We need the two rear uprights of a welded test-machine cabinet, 30 a year, and one drawing should serve left and right.

Measure up from the leg's lower end and inward from the planes of the side and rear panels. A foot plate is welded underneath; the table rests on top at 1,013 mm. Side rails, 35 × 50 mm, butt against the front at 25, 493 and 988 mm, ending 60 mm ahead of the rear plane. A cross tube, 80 mm high, meets the inner side at 158 mm, 35 mm in from the side plane.

M5 panel screws enter the outer and rear faces at 25, 491 and 958 mm. The control box takes M5 at 618 and 878 mm on the inner face, and an earth screw goes in at 538 mm. Those in the rear face lie 17.5 mm in from the side plane, all the others 30 mm in from the rear plane.

On an uneven floor two legs may carry the whole 450 kg. Indoor use, with some oil mist.

The rails and the cross tube leave a section of 35 × 60 mm, but no stock tube fills it. I have drawn the nearest, a 60 × 40 × 5 mm box tube in S235. It is sawn to 1,013 mm, drilled, tapped and welded.

The extra 5 mm lies on the inner side, and the holes in the narrow faces stay 17.5 mm from the outer face. The cross tube thus meets the leg 40 mm in from the side plane, not 35. I ask the designers of the neighbouring pieces for three changes, to be settled before any leg is sawn: the foot plate grows 5 mm inward too, and the cross tube and the control box lose 5 mm at each end.

Strength does not set the wall. Half of 450 kg is 2.2 kN, and over about 860 mm² that is under 3 MPa. The threads set it: a 5 mm wall gives an M5 screw six turns, so panels and control box screw straight into the tube with no inserts or welded nuts.

Turning the leg half round about its length makes a right leg into a left one. The outer and inner faces then still look outward and inward, but front and rear change places. I therefore tap the three panel holes in both narrow faces. The unused set ends up inside the cabinet, partly hidden behind the rails. Its top hole ends only 2.5 mm below the top rail, in the way of the fillet weld, so I leave the middle 15 mm of that rail's underside unwelded, which keeps the weld 5 mm clear of the hole on each side. Three extra holes cost less than a second drawing and a second stock item.

CAD program (CadQuery, mm):

```python
"""Rear leg, drawn as the right one.

The origin lies at its lower end, 17.5 mm in from the side plane and 30 mm from the rear plane; x points outward, y to the rear.
"""

import cadquery as cq

TABLE_T = 35
TABLE_TOP = 1100
UNDER = TABLE_TOP - TABLE_T
TUBE_W, TUBE_WALL, TUBE_R = 40, 5, 7.5  # wall and corner radius
OUTER_X = 17.5  # the outer face, in the side panel's plane
INNER_X = OUTER_X - TUBE_W
LEG_D = 60
SKIRT_Z, FOOT_T = 32, 20
LEG_Z = SKIRT_Z + FOOT_T
PANEL_SCREW_Z = (77, 543, 1010)
BOX_Z = 800
BOX_SCREW_Z = (-130, 130)
FRAME_EARTH_Z = 590


def tapped(plane, heights, size):
    """Circles for tapped holes at these heights. Threads are drawn at their major diameter."""
    return plane.pushPoints([(0, z) for z in heights]).circle(size / 2)


def box_tube(plane, w, h, length):
    outer = plane.rect(w, h).extrude(length).edges("|Z").fillet(TUBE_R)
    inner = plane.rect(w - 2 * TUBE_WALL, h - 2 * TUBE_WALL).extrude(length).edges("|Z").fillet(TUBE_R - TUBE_WALL)
    return outer.cut(inner)


def leg_heights(heights):
    return [z - LEG_Z for z in heights]


leg = box_tube(cq.Workplane("XY", origin=((OUTER_X + INNER_X) / 2, 0, 0)), TUBE_W, LEG_D, UNDER - LEG_Z)
leg = leg.cut(tapped(cq.Workplane("YZ", origin=(OUTER_X, 0, 0)), leg_heights(PANEL_SCREW_Z), 5).extrude(-TUBE_WALL))
# tapped on both faces, so that one leg serves left and right; the top rail's weld leaves a gap at the unused top hole
leg = leg.cut(tapped(cq.Workplane("XZ"), leg_heights(PANEL_SCREW_Z), 5).extrude(LEG_D / 2, both=True))
leg = leg.cut(
    tapped(
        cq.Workplane("YZ", origin=(INNER_X, 0, 0)),
        leg_heights([FRAME_EARTH_Z, *(BOX_Z + s for s in BOX_SCREW_Z)]),
        5,
    ).extrude(TUBE_WALL)
)

result = leg
```
